This cover closes the upper rear of an indoor robot's body; 120 a year, with no budget for steel moulds. From the floor midway between the wheels (x rearward), it meets a front cover at x -59.5, 698 mm high, and a rear cover at z 528, where the body is 438 wide and reaches back to x 237. A mast rises through it, whose outer covers, 180 wide and from x -59 to 52, are fitted later and end 0.5 mm above it. Four threaded supports carry its top from below at x -15 and 115, y ±150. Side panels lap 5 mm over its edges up to z 621. Its back carries four 22 mm push buttons at z 600, y ±30 and ±100, which should face a standing person. An antenna with a 6 mm stud stands at x 120, y -44, and five slanting status lights must show on each side.

A large thin shell at this volume suits vacuum forming: ABS over a simple form, then routed and drilled. The 3 mm drawn is the finished wall. The form's surface is about 2.5 times the area it stands on, so a 3 mm sheet would thin to 1.2 mm on average. The sheet must start at 8 mm (3 × 2.5 = 7.5), and be blown up before it is drawn down, so that it thins more evenly. The top mustn't end thicker than 3.5 mm under the mast's covers, or it meets them. But the wall averages 3.2 mm (8 / 2.5), and the top, which touches the form first, ends thicker than that. So its edge round the mast must be routed down to 3 mm from above, over a width of 3 mm. The model still lacks this routing. The form must let go, so the sides lean in by 1.2°. Starting at the rear cover's seam keeps the draw to 182 mm, of which the lowest 12 are trimmed off.

The back slopes from x 237 at the seam to x 162 at the top, or 24°, which turns the buttons upward to the person behind. Their holes are 22.3 mm, since 22 mm, as wide as the buttons' barrels, would leave no play. Its upright corners have a 40 mm radius and the top edge 8 mm, so the sheet isn't drawn thin over sharp edges.

The front is trimmed open at x -59, and the mast's cut-out runs into that edge, 1 mm inside the mast's covers, which hide it. The hood can therefore come in from behind and be lowered into place with the mast already standing. The side openings stop at z 616, under the panels' lap. Above them lie five slots per side, 38 × 7 mm, for the lights. Four M4 screws through the top hold it on its supports.

The part in FreeCAD (millimetres):

```python
"""Hood."""

import math
import FreeCAD as App
import Part
from FreeCAD import Vector


def sin(degrees):
    return math.sin(math.radians(degrees))


def cos(degrees):
    return math.cos(math.radians(degrees))


def tan(degrees):
    return math.tan(math.radians(degrees))


def grid(dx, dy, x=0, y=0):
    """The corners of a dx by dy pattern about (x, y)."""
    return [(x + i * dx / 2, y + k * dy / 2) for i in (-1, 1) for k in (-1, 1)]


LEFT, RIGHT = -1, 1
SIDES = (LEFT, RIGHT)
UP = Vector(0, 0, 1)
CLEAR = {2.5: 2.9, 3: 3.4, 4: 4.5, 5: 5.5, 6: 6.6, 8: 9.0}
WALL = 3
DRAFT = 1.2
SLOPE = tan(DRAFT)
TRIM = 12  # the form runs this far below its lower trim line, and about three times as far past the front one
SEAM = 0.5
TAIL_RADIUS = 40
BODY_TOP = 698
BODY_BACK = 237
BODY_HALF = 219
SPLIT_X = -59.5  # the seam between front shell and hood lets each leave its form
KNEE_Z, HOOD_BACK, HOOD_EDGE = 528, 162, 8  # the seam at the knee keeps both draws shallow
HOOD_ANGLE = math.degrees(math.atan2(BODY_BACK - HOOD_BACK, BODY_TOP - KNEE_Z))
LIGHT_X, LIGHT_Z, LIGHT_PITCH, LIGHT_COUNT, LIGHT_LENGTH, LIGHT_WIDTH, LIGHT_ANGLE = -23, 642, 14.7, 5, 38, 7, 66
ANTENNA_AT = (120, -44)
STOP_BUTTON_Y, PUSH_BUTTON_Y, STOP_BUTTON_Z = 100, 30, 600
BUTTON_YS = [s * y for y in (STOP_BUTTON_Y, PUSH_BUTTON_Y) for s in SIDES]
PANEL_OUTLINE = [(-150, 268, 2), (173, 268, 2), (173, 558, 25), (135, 621, 110), (-72, 621, 10), (-72, 505, 22), (-150, 475, 3)]
PANEL_LAP = 5
MAST_FRONT = -59
MAST_BACK = 52
MAST_HALF = 90
MAST_BEVEL = 18
MAST_RADIUS = 10
HOOD_SCREWS = grid(130, 300, x=50)


def level(points, z):
    return [Vector(x, y, z) for x, y in points]


def outline(corners):
    """A closed wire in XY through corners (x, y) or (x, y, radius)."""
    points = [Vector(c[0], c[1], 0) for c in corners]
    bends = []
    for k, corner in enumerate(corners):
        point = points[k]
        radius = corner[2] if len(corner) > 2 else 0
        if radius > 0:
            a = (points[k - 1] - point).normalize()
            b = (points[(k + 1) % len(points)] - point).normalize()
            half = a.getAngle(b) / 2
            reach = radius / math.tan(half)
            middle = point + (a + b).normalize() * (radius / math.sin(half) - radius)
            bends.append((point + a * reach, middle, point + b * reach))
        else:
            bends.append((point,))
    edges = []
    for k, bend in enumerate(bends):
        if len(bend) == 3:
            edges.append(Part.Arc(*bend).toShape())
        edges.append(Part.LineSegment(bend[-1], bends[(k + 1) % len(bends)][0]).toShape())
    return Part.Wire(edges)


def inset(corners, by):
    """The corners of an outline moved inward, with their radii."""
    points = [Vector(c[0], c[1], 0) for c in corners]
    hand = math.copysign(1, sum(a.cross(b).z for a, b in zip(points, points[1:] + points[:1])))
    moved = []
    for k, corner in enumerate(corners):
        a = (points[k] - points[k - 1]).normalize()
        b = (points[(k + 1) % len(points)] - points[k]).normalize()
        point = points[k] + Vector(-a.y - b.y, a.x + b.x, 0) * (hand * by / (1 + a.dot(b)))
        radius = corner[2] - by * math.copysign(1, hand * a.cross(b).z) if len(corner) > 2 and corner[2] else 0
        moved.append((point.x, point.y, max(radius, 0)))
    return moved


def mirrored(half):
    """An outline from its half at +y."""
    return half + [(c[0], -c[1], *c[2:]) for c in half[::-1] if c[1]]


def slot(x, y, length, width, angle=0):
    """A closed wire in XY around a slot centred on (x, y)."""
    r = width / 2
    h = length / 2 - r
    wire = Part.Wire([
        Part.LineSegment(Vector(-h, -r, 0), Vector(h, -r, 0)).toShape(),
        Part.Arc(Vector(h, -r, 0), Vector(h + r, 0, 0), Vector(h, r, 0)).toShape(),
        Part.LineSegment(Vector(h, r, 0), Vector(-h, r, 0)).toShape(),
        Part.Arc(Vector(-h, r, 0), Vector(-h - r, 0, 0), Vector(-h, -r, 0)).toShape(),
    ])
    wire.rotate(Vector(0, 0, 0), UP, angle)
    wire.translate(Vector(x, y, 0))
    return wire


def through(wire, where, reach=10):
    """A cutter from a wire in XY, placed at where, that reaches as far to each side."""
    face = Part.Face(wire.translated(Vector(0, 0, -reach)))
    return face.extrude(Vector(0, 0, 2 * reach)).transformed(where.toMatrix())


# The plane whose coordinates are the product's x and z
SIDE_VIEW = App.Placement(Vector(0, 0, 0), App.Rotation(Vector(1, 0, 0), 90))


def pierce(holes):
    """Cutters for a formed cover's holes, right through its wall."""
    return [Part.makeCylinder(diameter / 2, WALL + 2, p - way * (WALL + 1), way)
            for points, diameter, way in holes for p in points]


def panel_opening():
    """What the shells leave open behind a side panel."""
    corners = inset(PANEL_OUTLINE, PANEL_LAP)
    return outline([(x, z - 2 * TRIM, 0) for x, z, _ in corners[:2]] + [(x, z, max(r, 4)) for x, z, r in corners[2:]])


def hood_y(z):
    return BODY_HALF - (z - KNEE_Z) * SLOPE


def hood_x(z):
    return BODY_BACK - (z - KNEE_Z) * tan(HOOD_ANGLE)


HOOD_WAY = Vector(cos(HOOD_ANGLE), 0, sin(HOOD_ANGLE))


def hood_form(wall):
    def plan(z):
        front, back = SPLIT_X - 3 * TRIM + (z - KNEE_Z) * SLOPE + wall, hood_x(z) - wall / cos(HOOD_ANGLE)
        wire = outline(mirrored([(front, hood_y(z) - wall, 20 - wall), (back, hood_y(z) - wall, TAIL_RADIUS - wall)]))
        return wire.translated(Vector(0, 0, z))

    top = BODY_TOP - wall
    form = Part.makeLoft([plan(KNEE_Z - TRIM), plan(top)], True, True)
    return form.makeFillet(HOOD_EDGE - wall, [e for e in form.Edges if e.CenterOfMass.z > top - 0.01])


def mast_plan():
    return mirrored([(MAST_FRONT, MAST_HALF - MAST_BEVEL, 3), (MAST_FRONT + MAST_BEVEL, MAST_HALF, 3), (MAST_BACK, MAST_HALF, MAST_RADIUS)])


def mast_opening():
    (x0, y0, _), (x1, y1, _), rear = inset(mast_plan(), 1)[:3]
    return outline(mirrored([(x0 - TRIM, y0 - TRIM), (x1, y1, 8), rear]))


def light_bar_centres():
    return [(LIGHT_X + k * LIGHT_PITCH, LIGHT_Z) for k in range(LIGHT_COUNT)]


def light_slots():
    return [slot(x, z, LIGHT_LENGTH, LIGHT_WIDTH, LIGHT_ANGLE) for x, z in light_bar_centres()]


def hood_holes():
    return [(level(HOOD_SCREWS, BODY_TOP), CLEAR[4], UP), (level([ANTENNA_AT], BODY_TOP), 6.5, UP),
            ([Vector(hood_x(STOP_BUTTON_Z), y, STOP_BUTTON_Z) for y in BUTTON_YS], 22.3, HOOD_WAY)]  # the buttons' barrels are 22


part = hood_form(0).cut(hood_form(WALL))
part = part.common(Part.makeBox(400, 600, 300, Vector(SPLIT_X + SEAM, -300, KNEE_Z)))

cutters = [through(mast_opening(), App.Placement(Vector(0, 0, BODY_TOP), App.Rotation()))]
for wire in [panel_opening()] + light_slots():
    cutters.append(through(wire, SIDE_VIEW, BODY_HALF + 10))
cutters += pierce(hood_holes())
for cutter in cutters:
    part = part.cut(cutter)

result = part
Part.show(result)
```
